- End cap of a six-tooth stator, between iron and copper; one shape for both ends, 80,000 a year. Datum: the stack's end face, plus outward.
- Stack: bore 16.8, teeth 3.6 wide, slots to radius 14 with 2.2 mouths; notches 2.4 wide behind the top and bottom teeth, from radius 15.2.
- Slot film, 0.25 thick, reaches 0.9. Coil ends build up 3 mm and pull inward and outward.
- Housing: 32.4 mm bore. Four pegs, 2.5 wide and 0.4 high, touch the stack, 90° apart, the first 38° anticlockwise from the top seen from outside. The cap enters before the iron.
- Six soldered terminal pins, 0.8 mm, each with a knurled foot that grips its hole, at radius 14.3 on the slots' centre lines.
- A circuit board, 31.4 mm diameter, rests at 5.7.

The cap must insulate, hold wire under tension and survive soldering close by. PBT-GF30 is stiff and heat resistant enough, and moulding forms all the small features at once.

A 1 mm base follows the teeth and slots. Two pegs, 2 mm long, enter the stack's notches and fix its angle. Inner and outer guides rise 3 mm, the height of the coil ends, so turns cannot slide off. They also overlap the film's ends by its own 0.25 mm thickness and keep it in the slots.

The rim is 32.2 mm across and chamfered, so it guides the stator into the 32.4 mm housing. Four notches, 2.7 mm wide, pass the housing's pegs and clock the stator.

Six sockets hold the terminal pins 2.2 mm deep. Three posts carry the board at 5.7 mm. At the other end, the same sockets and posts stay unused, which costs less than a second mould.

CAD program (build123d, mm):

```python
"""Insulator. An end cap of the stack: it lies on z = 0, and its chamfered rim leads the stack into the can."""

import math
from build123d import *

CAN_PRESS = 0.03
LEAD = 0.3
CAN_D = 34
CAN_T = 0.8
CAN_BORE = CAN_D - 2 * CAN_T
STOPS, STOP_TURN, STOP_D, STOP_H = 4, 52, 2.5, 0.4  # pegs, struck before the stator goes in, clock and stop it
SLOTS = 6
STATOR_D = CAN_BORE + CAN_PRESS
YOKE_R = 14
TOOTH_W = 3.6
SHOE_BACK = 9.1
SLOT_MOUTH = 2.2
SLOT_CORNER = 0.3
KEY_W, KEY_R, KEY_L, KEY_PLAY = 2.4, 15.2, 2, 0.1  # two notches in the rim take the insulators' pegs
LINER_T = 0.25
END_T, GUIDE_H, GUIDE_R, INSULATOR_D, INSULATOR_BORE = 1, 3, 14.8, 32.2, 17
POST_D, POST_H, POST_R, SOCKET_D, TERMINAL_R = 1.8, 5.7, 14.7, 2.6, 14.3
TERMINAL_D = 0.8
TERMINAL_SUNK = 2.2
BELOW = (Align.CENTER, Align.CENTER, Align.MAX)
ABOVE = (Align.CENTER, Align.CENTER, Align.MIN)


def spaced(count, first=0):
    """Angles evenly round a circle."""
    return [first + 360 * k / count for k in range(count)]


def level(z):
    return Plane.XY.offset(z)


def annulus(outside, bore, z=0):
    with BuildSketch(level(z)) as ring:
        Circle(outside / 2)
        Circle(bore / 2, mode=Mode.SUBTRACT)
    return ring.sketch


TOOTH_ANGLES = spaced(SLOTS, 180 / SLOTS)
KEY_ANGLES = TOOTH_ANGLES[1::3]


def slotted_disc(outside, bore):
    """A disc with the stator's bore, six slots and their mouths."""
    with BuildSketch() as slots:
        Circle(YOKE_R)
        with PolarLocations(0, SLOTS, TOOTH_ANGLES[0]):
            Rectangle(STATOR_D / 2, TOOTH_W, align=(Align.MIN, Align.CENTER), mode=Mode.SUBTRACT)
        RegularPolygon(SHOE_BACK, SLOTS, major_radius=False, mode=Mode.SUBTRACT)
        with PolarLocations(0, SLOTS):
            Rectangle(YOKE_R - 2, SLOT_MOUTH, align=(Align.MIN, Align.CENTER))
        Circle(bore / 2)
    with BuildSketch() as disc:
        Circle(outside / 2)
        add(slots.sketch, mode=Mode.SUBTRACT)
        fillet([v for v in disc.vertices() if math.hypot(v.X, v.Y) < YOKE_R + 0.1], SLOT_CORNER)
    return disc.sketch


top = END_T + GUIDE_H
with BuildPart() as insulator:
    extrude(slotted_disc(INSULATOR_D, INSULATOR_BORE), amount=END_T, dir=(0, 0, 1))
    chamfer(insulator.faces().sort_by(Axis.Z)[-1].outer_wire().edges(), LEAD)
    # Notches that pass the shell's pegs, and pegs that enter the stack's notches
    with PolarLocations(CAN_BORE / 2 - STOP_H - KEY_PLAY, STOPS, 180 - STOP_TURN):
        Box(1, STOP_D + 2 * KEY_PLAY, END_T, align=(Align.MIN, Align.CENTER, Align.MIN), mode=Mode.SUBTRACT)
    with BuildSketch():
        with PolarLocations(KEY_R + KEY_PLAY / 2, len(KEY_ANGLES), KEY_ANGLES[0]):
            RectangleRounded(KEY_W, KEY_W - KEY_PLAY, SLOT_CORNER, align=(Align.MIN, Align.CENTER))
        Circle(INSULATOR_D / 2, mode=Mode.INTERSECT)
    extrude(amount=-KEY_L)
    # An inner and an outer guide keep the end turns in their beds, and the liners in their slots
    with BuildSketch(level(END_T)):
        RegularPolygon(SHOE_BACK + LINER_T, SLOTS, major_radius=False)
        Circle(INSULATOR_BORE / 2, mode=Mode.SUBTRACT)
        with PolarLocations(0, SLOTS):
            Rectangle(YOKE_R - 2, SLOT_MOUTH + 2 * SLOT_CORNER, align=(Align.MIN, Align.CENTER), mode=Mode.SUBTRACT)
        add(annulus(2 * GUIDE_R, 2 * (YOKE_R - LINER_T)))
        with PolarLocations(TERMINAL_R, SLOTS):
            Circle(SOCKET_D / 2)
    extrude(amount=GUIDE_H, dir=(0, 0, 1))
    # Posts for the board, and sockets for the terminal pins
    with Locations(level(END_T)), PolarLocations(POST_R, SLOTS // 2, TOOTH_ANGLES[0]):
        Cone(POST_D / 2, POST_D / 2 - 0.05, POST_H - END_T, align=ABOVE)
    with Locations(level(top)), PolarLocations(TERMINAL_R, SLOTS):
        Cylinder(TERMINAL_D / 2, TERMINAL_SUNK, align=BELOW, mode=Mode.SUBTRACT)

result = insulator.part
```
